Bearing units are bolted to the front and the rear of a hollow aluminium column. Each M10 bolt runs through both units and the column, and would pull the thin walls together.

- Column: 45 mm over its faces, 3 mm walls. On each bolt's axis there is a reamed 13 mm hole in front and a reamed 19 mm hole behind; the piece goes in from the rear.
- The units lie flat on the column's faces, and their bolt holes are 12 mm.
- The bolt is tightened to 25 N m, about 12.5 kN.
- The bolts must stay tight under reversing load at 8 Hz.
- It must not hold either unit off its face.
- Needed: 160 a year.

The clamp force should run from one unit to the other without bending a wall. I turn a stepped sleeve. Its 18.98 mm body slides in through the rear hole, and its shoulder lands on the inside of the front wall. In a column of exactly those sizes the finished body is 41.98 mm long, which is 45 less that wall and less 0.02, so its end lies just inside the rear face. The program draws it so.

One length for all sleeves would leave nothing for tolerance. An extruded column can be a few tenths of a millimetre off in depth and wall: too long a sleeve then holds the rear unit off its face, and too short a one lets the bolt bend the rear wall. I therefore have each body turned to 43 mm, then faced to the depth measured at its own hole, from the rear face to the inside of the front wall, less 0.01 to 0.03 mm. The rear wall gives by no more than that before the unit meets the sleeve. The rear chamfer is cut after facing, and each sleeve is marked for its hole.

Only the front wall is squeezed, flat between unit and shoulder. After the 0.5 mm chamfer the shoulder has about 121 mm², so 12.5 kN presses on the aluminium with 103 MPa, which 6063-T6 bears.

A 12.98 mm spigot centres the sleeve in the front hole. It is 2.5 mm long and stops 0.5 mm short of the face, so the unit cannot ride on it. The 10.5 mm bore clears the bolt. Stainless 303 keeps its length under the clamp load. The sleeve is turned from bar, parted off, and finished in a collet on its body.

The part in CadQuery (millimetres):

```python
"""Crush sleeve."""

import cadquery as cq

COLUMN_DEEP = 45
COLUMN_WALL = 3
SLEEVE_SHORT = 0.02  # each body is turned to 43, then faced to the depth measured at its own hole, less 0.01 to 0.03
SLEEVE_D, SLEEVE_BORE, SLEEVE_L = 19, 10.5, COLUMN_DEEP - COLUMN_WALL - SLEEVE_SHORT
SPIGOT_D, SPIGOT_L, SPIGOT_PLAY = 13, COLUMN_WALL - 0.5, 0.02  # each sleeve ends within the column's faces, on which the bearing units lie
EDGE = 0.5

spigot = (
    cq.Workplane("XY")
    .circle((SPIGOT_D - SPIGOT_PLAY) / 2)
    .extrude(-SPIGOT_L)
    .faces("<Z")
    .edges()
    .chamfer(EDGE)
)

sleeve = (
    cq.Workplane("XY")
    .circle((SLEEVE_D - SPIGOT_PLAY) / 2)
    .extrude(SLEEVE_L)
    .edges("%CIRCLE")
    .chamfer(EDGE)
    .union(spigot)
    .faces(">Z")
    .workplane(origin=(0, 0, 0))
    .hole(SLEEVE_BORE)
)

result = sleeve
```
